- Closes the top of a survey catamaran's port hull. The starboard hull needs the mirror image.
- Datum: hull centreline and seam amidships; x to port, y aft.
- Hull lip: 181.8 mm from the centreline at the seam, leaning in 4° over a 20 mm lap. Forward of y -440 it curves in to a round stem at y -1222; across the stern it stands at y 1211. The seam rises 1 in 10 forward of y -380, to 85 mm at the stem; the bend is rounded to a 3 m radius.
- Frame feet stand 112 mm above the seam at x ±146, y -400 and 850. Each has two M8 screws 54 mm apart fore and aft and pulls up to 0.44 kN into a metal plate below.
- Three lids, 240 × 375 mm, at y -175, 210 and 595. Their undersides close 26.8 mm above the deck on 9.5 mm foam, which wants about 30 % squeeze.
- Batteries, 170 × 290 mm, go in under the lid at y -175.
- A round cover, 215 mm, at y -772, 206 mm above the seam.
- Aft: two M20 sockets at x -100 and -25, y 1065; an M12 vent at x -110, y 950; a 140 mm port ring at x 30, y 975.
- Sun, spray, salt water. 40 a year.

Everything large on this deck is symmetrical: outline, hatches and foredeck. Only the holes for the stern fittings are handed. So I form port and starboard decks in ASA on one tool and let the router and drill make the difference. The wall is 5 mm and the sides have 4° of draft, which also matches the hull's lip. Formed sheet comes out uneven, so the router also faces the deck to 5 mm under the foam, the lids' hinges, the frame feet and the stern fittings.

Each hatch has a raised coaming, 20 mm high. The lid then squeezes the foam from 9.5 to 6.8 mm, or 29 %, and water on deck stays outside. The openings are 176 × 311 mm, which leaves a battery 3 mm a side across and 10.5 mm at each end.

The foredeck stands higher than the main deck. With the seam 85 mm up at the stem, a level deck would leave a side only 27 mm high there.

The model, in FreeCAD:

```python
"""Port deck."""

import math
import FreeCAD as App
import Part
from FreeCAD import Vector

WALL = 5
DRAFT = 4
BOW_Y, STERN_Y, SHOULDER_Y, HALF_BEAM, BOW_R = -1233, 1216, -440, 187, 39
SHEER_FROM = -380
SHEER = 0.1
SHEER_R = 3000
DECK_H, DECK_EDGE_R = 112, 16
FOREDECK = [(-1260, 152), (-950, 193), (-610, 196)]
STEP_FOOT_Y = -470
STEP_R = 30
COVER_Y = -772
COVER_D = 215
COVER_HOLE = 175
COVER_H = 206
HATCH_PITCH, HATCH_MID = 385, 210
HATCH_Y = [HATCH_MID + k * HATCH_PITCH for k in (-1, 0, 1)]
RIM_R, ROOT_R = 13, 6
HATCH = (240, 375)
LID_R = 30
COAMING_H = 20
COAMING_IN = 8
OPENING_IN = 32
PORT_HOLE = 140
DECK_VENT = (-110, 950)
STERN_PORT = (30, 975)
DECK_SOCKETS = [(-100, 1065), (-25, 1065)]
FRAME_Y = (-400, 850)
FOOT_X = 146
FOOT_SPAN = 54
SIDES = (1, -1)


def slope(angle):
    return math.tan(math.radians(angle))


def border(faces):
    """The edges round a patch of faces."""
    edges = [e for f in faces for e in f.Edges]
    return [e for e in edges if sum(e.isSame(other) for other in edges) == 1]


def faces_up(f):
    u0, u1, v0, v1 = f.ParameterRange
    return f.normalAt((u0 + u1) / 2, (v0 + v1) / 2).z > 0.5


def level(part, z, inside):
    """The edges of part at height z that lie within the rectangle inside = (y, width, length)."""
    y, width, length = inside
    found = []
    for e in part.Edges:
        first, last = e.FirstParameter, e.LastParameter
        points = [e.valueAt(t) for t in (first, (first + last) / 2, last)]
        if all(abs(p.z - z) < 0.01 and abs(p.x) < width / 2 and abs(p.y - y) < length / 2 for p in points):
            found.append(e)
    return found


def bore(d, depth, places, above=1):
    """Cylinders to cut, from just above each place down to depth."""
    return [Part.makeCylinder(d / 2, depth + above, place - Vector(0, 0, depth)) for place in places]


def outline(arcs, z):
    """The closed line through arcs (x, y, radius, start angle, end angle), joined by straight sides."""
    curves = [Part.makeCircle(r, Vector(x, y, z), Vector(0, 0, 1), start, end) for x, y, r, start, end in arcs]
    edges = []
    for curve, following in zip(curves, curves[1:] + curves[:1]):
        edges.append(curve)
        a, b = curve.valueAt(curve.LastParameter), following.valueAt(following.FirstParameter)
        if (b - a).Length > 0.001:
            edges.append(Part.makeLine(a, b))
    return Part.Wire(edges)


def rounded_rectangle(width, length, radius, y, z):
    dx, dy = width / 2 - radius, length / 2 - radius
    return outline([
        (dx, y - dy, radius, 270, 360),
        (dx, y + dy, radius, 0, 90),
        (-dx, y + dy, radius, 90, 180),
        (-dx, y - dy, radius, 180, 270),
    ], z)


def arc(centre, start, end):
    """The short arc about centre from start to end."""
    middle = ((start + end) * 0.5 - centre).normalize() * (start - centre).Length
    return Part.Arc(start, centre + middle, end).toShape()


def deck_plan(inset, z):
    """The deck's outline: round stem, one arc to each shoulder, straight sides, square stern."""
    half, nose, stern = HALF_BEAM - inset, BOW_R - inset, STERN_Y - inset
    entry = 2 * math.atan2(HALF_BEAM - BOW_R, SHOULDER_Y - BOW_Y - BOW_R)
    side_r = BOW_R + (SHOULDER_Y - BOW_Y - BOW_R) / math.sin(entry)
    turn = math.degrees(entry)
    corner = nose - 17
    return outline([
        (0, BOW_Y + BOW_R, nose, 180 + turn, 360 - turn),
        (HALF_BEAM - side_r, SHOULDER_Y, side_r - inset, 360 - turn, 360),
        (half - corner, stern - corner, corner, 0, 90),
        (corner - half, stern - corner, corner, 90, 180),
        (side_r - HALF_BEAM, SHOULDER_Y, side_r - inset, 180, 180 + turn),
    ], z)


def sheer(height, to):
    """All that lies between the sheer line, raised by height, and the level to."""
    angle = math.atan(SHEER)
    tangent = SHEER_R * math.tan(angle / 2)
    centre = Vector(-300, SHEER_FROM + tangent, height + SHEER_R)
    fore = Vector(-300, SHEER_FROM - tangent * math.cos(angle), height + tangent * math.sin(angle))
    aft = Vector(-300, SHEER_FROM + tangent, height)
    rest = Part.makePolygon([
        aft,
        Vector(-300, STERN_Y + 10, height),
        Vector(-300, STERN_Y + 10, to),
        Vector(-300, BOW_Y - 60, to),
        Vector(-300, BOW_Y - 60, height + (SHEER_FROM - BOW_Y + 60) * SHEER),
        fore,
    ])
    return Part.Face(Part.Wire([arc(centre, fore, aft)] + rest.Edges)).extrude(Vector(600, 0, 0))


def side_view(wall):
    """All that lies under the foredeck, the step and the deck, less the wall."""
    points = [Vector(-300, y, z) for y, z in FOREDECK]
    circle = Part.Circle(*points)
    centre, radius = circle.Center, circle.Radius
    along = (Vector(-300, STEP_FOOT_Y, DECK_H) - points[-1]).normalize()
    inward = Vector(0, along.z, -along.y)

    # centres of the roundings at the head and the foot of the step
    q = points[-1] + inward * STEP_R - centre
    b = q.dot(along)
    head = centre + q + along * (-b - math.sqrt(b ** 2 - q.dot(q) + (radius - STEP_R) ** 2))
    p = points[-1] - inward * STEP_R
    foot = p + along * ((DECK_H + STEP_R - p.z) / along.z)

    bow = centre + (points[0] - centre) * ((radius - wall) / radius)
    head_1 = centre + (head - centre) * ((radius - wall) / (radius - STEP_R))
    head_2 = head - inward * (STEP_R - wall)
    foot_1 = foot + inward * (STEP_R + wall)
    foot_2 = foot - Vector(0, 0, STEP_R + wall)
    rest = Part.makePolygon([
        foot_2,
        Vector(-300, 1300, DECK_H - wall),
        Vector(-300, 1300, -100),
        Vector(-300, bow.y, -100),
        bow,
    ])
    edges = [
        arc(centre, bow, head_1),
        arc(head, head_1, head_2),
        Part.makeLine(head_2, foot_1),
        arc(foot, foot_1, foot_2),
    ] + rest.Edges
    return Part.Face(Part.Wire(edges)).extrude(Vector(600, 0, 0))


def coaming(lid, wall, z, y):
    inset = COAMING_IN + wall * (1 - slope(DRAFT))
    plans = []
    for up in (0, COAMING_H):
        i = inset + up * slope(DRAFT)
        plans.append(rounded_rectangle(lid[0] - 2 * i, lid[1] - 2 * i, LID_R - i, y, z - wall + up))
    return Part.makeLoft(plans, True, True)


def deck_body(wall=0, skirt=0):
    """The deck as a solid; with a wall, the room under it, which is also its forming tool."""
    plans = [deck_plan(wall + z * slope(DRAFT), z) for z in (-skirt, 204)]
    body = Part.makeLoft(plans, True, True)
    body = body.common(side_view(wall)).removeSplitter()
    body = body.makeFillet(DECK_EDGE_R - wall, border([f for f in body.Faces if faces_up(f)]))
    cover_r = COVER_D / 2 + 22 - wall * slope(22.5)
    cover = Part.makeCone(cover_r, cover_r - 14, 14, Vector(0, COVER_Y, COVER_H - wall - 14))
    body = body.fuse(cover).removeSplitter()
    body = body.fuse([coaming(HATCH, wall, DECK_H, y) for y in HATCH_Y]).removeSplitter()
    row = (HATCH_MID, HATCH[0], 3 * HATCH_PITCH)
    body = body.makeFillet(ROOT_R + wall, level(body, DECK_H - wall, row))
    rims = level(body, DECK_H + COAMING_H - wall, row) + level(body, COVER_H - wall, (COVER_Y, 300, 300))
    return body.makeFillet(RIM_R - wall, rims)


FOOT_HOLES = [Vector(0, s * FOOT_SPAN / 2, 0) for s in SIDES]
DECK_FEET = [Vector(s * FOOT_X, y, DECK_H) for y in FRAME_Y for s in SIDES]


def opening(lid, z, y):
    width, length = (size - 2 * OPENING_IN for size in lid)
    plan = rounded_rectangle(width, length, 10, y, z + COAMING_H + 1)
    return Part.Face(plan).extrude(Vector(0, 0, -8))


def make_port_deck():
    deck = deck_body()
    deck = deck.cut(sheer(0, -30)).removeSplitter()
    deck = deck.cut(deck_body(WALL, 20)).removeSplitter()
    holes = [opening(HATCH, DECK_H, y) for y in HATCH_Y]
    holes += bore(COVER_HOLE, 6, [Vector(0, COVER_Y, COVER_H)])
    holes += bore(9, 6, [foot + hole for foot in DECK_FEET for hole in FOOT_HOLES])
    holes += bore(20.5, 6, [Vector(x, y, DECK_H) for x, y in DECK_SOCKETS])
    holes += bore(12.5, 6, [Vector(*DECK_VENT, DECK_H)])
    holes += bore(PORT_HOLE, 6, [Vector(*STERN_PORT, DECK_H)])  # for the port ring, through which a hand reaches the sockets' nuts
    return deck.cut(holes).removeSplitter()


result = make_port_deck()
Part.show(result)
```
